- The wheel body of a 1.5 kg rover. Datum: its inner face, z outward.
- Tyre: bought rubber, 65 x 25, for 52 mm rims, side walls 2.2 thick. It must drive without glue.
- Axle: 5 mm steel with two flats 3.7 apart, entering from z = 12.4 to 20.4. An M2 x 6 screw with a 4 mm head holds the wheel from outside and needs 2 mm of material under it.
- A fixed bearing nose of 11 mm diameter reaches in to z = 10.4 and must turn free.
- A cap of 9 mm diameter covers the screw. Its two snap legs are 3 wide, from radius 3.2 to 4.2, with 0.5 barbs that catch 6 behind the outer face. They lie over the axle's flats. Its spigot, 6.6 across and 2 long, enters the recess round the screw's head.
- Loads: 100 N radial; 0.16 N m of torque.
- Outdoors, knocked often. Four per rover, 400 a year.

The bearing nose fills the wheel's middle, so the rim is a hollow drum, open at the back. Five spokes, 6 mm deep, stand at the outer face, and a short 12 mm hub reaches back to z = 12.4, 2 mm clear of the nose.

It is printed in PA12 powder, axis upright. The barrel is 53 mm across and 1.2 mm thick, a little over the tyre's size, so the stretched rubber grips it. Two beads 1.2 mm high keep the tyre's side walls apart. The spokes are hollow behind, with 1.2 mm skins.

Torque goes through the flats. The clear corners leave only the middle 2.4 mm of each to bear, so 0.16 N m over 8 mm of length gives about 21 MPa at the edges of that strip, which nylon bears if the fit is close. The socket is therefore milled, with 0.04 mm of play. Its corners, which the cutter cannot reach, are printed clear.

The cap's legs pass beside the flats, where 0.9 mm of hub remains, but only 0.4 mm at the clear corners, and catch behind ledges at z = 19. These thin walls run from z = 16 to the axle's end. If they give way, the full hub behind them must bear the torque alone, over 3.3 mm of length. That makes about 51 MPa at the edges of the strip, where printed PA12 yields at about 45 MPa. The edges then yield until the pressure is spread; spread evenly it is 34 MPa, so the hub still drives the wheel, but the fit loosens.

CAD program (CadQuery, mm):

```python
"""Rim."""

import math
import cadquery as cq

M2_CLEAR = 2.4
LEAD_IN, SLIP = 0.3, 0.04  # the play across a machined seat that is pushed together by hand
WHEEL_W = 25
AXLE_END = 36
AXLE_D = 5
AXLE_FLATS = 3.7
WHEEL_Z = 15.6
RIM_D, BARREL_T, BEAD_H, BEAD_W = 53, 1.2, 1.2, 1.4
SPOKES, SPOKE_DEPTH, SPOKE_ANGLE = 5, 6, 43  # the angle is that of a window, from the axle's flats
WINDOW_IN, WINDOW_OUT, WINDOW_ANGLE = 8, 23.8, 27
HUB_D, HUB_START, HUB_WEB = 12, 12.4, 2
CAP_SPIGOT = 7
PRONG, PRONG_W, PRONG_L, BARB = (3.2, 4.2), 3, SPOKE_DEPTH, 0.5  # the cap's two snap legs, by their radii; about 7 N pull it off
SPOKE_SKIN, SPOKE_HOLLOW = 1.2, (11, 23)  # the spokes are hollow behind, between these radii
TYRE_WALL = 2.2


def block(xs, ys, zs):
    """The box between these bounds."""
    size = [abs(b - a) for a, b in (xs, ys, zs)]
    return cq.Workplane().box(*size, centered=False).translate((min(xs), min(ys), min(zs)))


def both(half):
    return -half, half


def polar(radius, angle):
    return radius * math.cos(angle), radius * math.sin(angle)


def rim_window():
    half = math.radians(WINDOW_ANGLE)
    nose_r = WINDOW_IN * math.sin(half) / (1 - math.sin(half))
    corner_r = 1.4
    # where the roundings meet the straight sides and the outer arc
    side_in = nose_r / math.tan(half)
    side_out = math.sqrt((WINDOW_OUT - corner_r) ** 2 - corner_r**2)
    arc_half = half - math.asin(corner_r / (WINDOW_OUT - corner_r))
    return (
        cq.Workplane()
        .moveTo(*polar(side_in, -half))
        .lineTo(*polar(side_out, -half))
        .tangentArcPoint(polar(WINDOW_OUT, -arc_half), relative=False)
        .threePointArc((WINDOW_OUT, 0), polar(WINDOW_OUT, arc_half))
        .tangentArcPoint(polar(side_out, half), relative=False)
        .lineTo(*polar(side_in, half))
        .threePointArc((WINDOW_IN, 0), polar(side_in, -half))
        .close()
        .extrude(WHEEL_W)
    )


r, web, seat = RIM_D / 2, WHEEL_W - SPOKE_DEPTH, AXLE_END - WHEEL_Z

rim = cq.Workplane().circle(r).extrude(WHEEL_W)
window = rim_window()
for k in range(SPOKES):
    rim = rim.cut(window.rotate((0, 0, 0), (0, 0, 1), SPOKE_ANGLE + k * 360 / SPOKES))
rim = rim.faces(">Z").edges().fillet(0.8)
rim = rim.cut(cq.Workplane().circle(r - BARREL_T).extrude(web))

half = math.radians(180 / SPOKES - WINDOW_ANGLE)
side = [(x, x * math.tan(half) - SPOKE_SKIN) for x in SPOKE_HOLLOW]
hollow = (
    cq.Workplane(origin=(0, 0, web))
    .polyline([(x, -y) for x, y in side] + side[::-1])
    .close()
    .extrude(SPOKE_DEPTH - SPOKE_SKIN)
)
for k in range(SPOKES):
    rim = rim.cut(hollow.rotate((0, 0, 0), (0, 0, 1), SPOKE_ANGLE + (k + 0.5) * 360 / SPOKES))

# two beads keep the tyre's side walls apart
for z, way in ((TYRE_WALL, 1), (WHEEL_W - TYRE_WALL, -1)):
    bead = (
        cq.Workplane("XZ")
        .polyline([(r - 0.5, z), (r + BEAD_H, z), (r + BEAD_H, z + way * 0.8), (r - 0.5, z + way * (BEAD_W + 1))])
        .close()
        .revolve(360, (0, 0, 0), (0, 1, 0))
    )
    rim = rim.union(bead)

rim = rim.union(cq.Workplane(origin=(0, 0, HUB_START)).circle(HUB_D / 2).extrude(web - HUB_START))

# the axle's end as the rim takes it
axle_r, flat_y = (AXLE_D + SLIP) / 2, (AXLE_FLATS + SLIP) / 2
flat_x = math.sqrt(axle_r**2 - flat_y**2)
axle_socket = (
    cq.Workplane(origin=(0, 0, HUB_START))
    .moveTo(flat_x, -flat_y)
    .threePointArc((axle_r, 0), (flat_x, flat_y))
    .lineTo(-flat_x, flat_y)
    .threePointArc((-axle_r, 0), (-flat_x, -flat_y))
    .close()
    .extrude(seat - HUB_START)
)
rim = rim.cut(axle_socket)
rim = rim.edges(
    cq.selectors.BoxSelector((-AXLE_D, -AXLE_D, HUB_START - 0.1), (AXLE_D, AXLE_D, HUB_START + 0.1), boundingbox=True)
).chamfer(LEAD_IN)

# the corners that the cutter can't reach are printed clear
rim = rim.cut(
    cq.Workplane().rect(2 * flat_x, 2 * flat_y, forConstruction=True).vertices().circle(0.5).extrude(seat)
)

rim = (
    rim.faces(">Z")
    .workplane(origin=(0, 0, WHEEL_W))
    .cboreHole(M2_CLEAR, CAP_SPIGOT, WHEEL_W - seat - HUB_WEB)
)

for s in (-1, 1):  # a way and a catch for each of the cap's legs
    ledge = WHEEL_W - PRONG_L
    rim = rim.cut(block(both(PRONG_W / 2 + 0.2), (s * (PRONG[0] - BARB + 0.1), s * (PRONG[1] + 0.1)), (ledge - 3, WHEEL_W)))
    rim = rim.cut(block(both(PRONG_W / 2 + 0.2), (s * PRONG[1], s * (HUB_D / 2 + 0.1)), (ledge - 3, ledge)))

result = rim
```
